A cable chain follows the head of a benchtop robot at up to 500 mm/s. This part holds the chain's moving end to the head.

Datum: the midpoint between two M3 threads in the head's flat top plate; x along the head's travel, y to the rear, z up.

- The threads are at x ±9, 8 deep. The plate ends at y 27.
- The chain's end piece has two 3.4 mm holes at x -7.4, y 49 and 69. Its upper face lies at z 10, and it is 36 wide, from y 41 to 77. The chain hangs below that face, so the room there must stay free.
- Chain, leads and tubes weigh 0.27 kg. Allow 10 N at the end piece, in any direction, for weight and jerks.
- The screws must not work loose.
- 500 a year; dry workshop air.

The chain's upper face is 10 mm above the plate and behind it, so the part is a step: a foot on the plate, a short riser, and a shelf over the chain. One strip with two folds makes it, laser-cut from 2 mm stainless 304. It is only tumbled, as it needs no coating.

The strip is 36 mm wide. The foot takes two 3.4 mm holes, 18 mm apart. The shelf's underside lies at z 10, and it runs back 66 mm from the riser to y 78, which covers the whole end piece. Two more 3.4 mm holes take the chain's screws.

Ten newtons upward at the chain's middle, 59 mm from the foot's screws, give 590 N mm. Beside the two holes 29 mm of width remains, a modulus of 19 mm³: about 30 MPa. The shelf then moves by about 0.2 mm. Sheet this thin does not stretch its screws, so those in the foot have captive toothed washers. The chain's two screws have plain nuts, which go on with thread locker.

CAD program (CadQuery, mm):

```python
"""Chain bracket. The origin here is the point x 2, y 12, z 0 of the brief's datum; the axes are the same."""

import math
import cadquery as cq

BOTH = (-1, 1)
CLEARANCE = {3: 3.4, 4: 4.5, 5: 5.5, 6: 6.6, 8: 9.0, 10: 11.0}

column_top = 498
head_x = -142
chain_y, chain_fixed_x, chain_screw_back, chain_screw_y = 521, -119, 15, 10
z_body_top = 590
z_end_t = 8
z_cover_y = 345
z_cover_t = 3
z_end_y = z_cover_y + z_cover_t
bracket_screws = [(-34 + s * 9, 114) for s in BOTH]
link_pitch = 20
link_h = 20
chain_top_z = z_body_top + z_end_t
loop_ways = [15 + 23 * k for k in range(8)]
loop_rise = sum(link_pitch * math.sin(math.radians(a)) for a in loop_ways)
chain_sag = math.degrees(math.asin((column_top + link_h / 2 + loop_rise - chain_top_z) / (10 * link_pitch)))
link_ways = [0] * 9 + loop_ways + [180 + chain_sag] * 10 + [180]
link_run = sum(link_pitch * math.cos(math.radians(a)) for a in link_ways)
chain_end_x = chain_fixed_x + link_run - chain_screw_back
bracket_t, bracket_r, bracket_half, bracket_x = 2, 2, 18, -32  # origin on the top plate, under the riser
bracket_y, bracket_foot, bracket_reach = 474, 18, 66
bracket_holes = [(x - bracket_x, y + z_end_y - bracket_y) for x, y in bracket_screws]
bracket_chain_holes = [(chain_end_x - head_x - bracket_x, chain_y + s * chain_screw_y - bracket_y) for s in BOTH]

bracket_rise = link_h / 2
outer_r = bracket_r + bracket_t

# The bent sheet, drawn from the side
bracket = (
    cq.Workplane("YZ")
    .moveTo(-bracket_foot, 0)
    .lineTo(-outer_r, 0)
    .tangentArcPoint((outer_r, outer_r))
    .lineTo(0, bracket_rise - bracket_r)
    .tangentArcPoint((bracket_r, bracket_r))
    .lineTo(bracket_reach, bracket_rise)
    .lineTo(bracket_reach, bracket_rise + bracket_t)
    .lineTo(outer_r - bracket_t, bracket_rise + bracket_t)
    .tangentArcPoint((-outer_r, -outer_r))
    .lineTo(-bracket_t, bracket_t + bracket_r)
    .tangentArcPoint((-bracket_r, -bracket_r))
    .lineTo(-bracket_foot, bracket_t)
    .close()
    .extrude(bracket_half, both=True)
)

# M3 clearance holes in the foot and under the chain's end
holes = (
    cq.Workplane("XY")
    .pushPoints(bracket_holes + bracket_chain_holes)
    .circle(CLEARANCE[3] / 2)
    .extrude(link_h)
)

result = bracket.cut(holes)
```
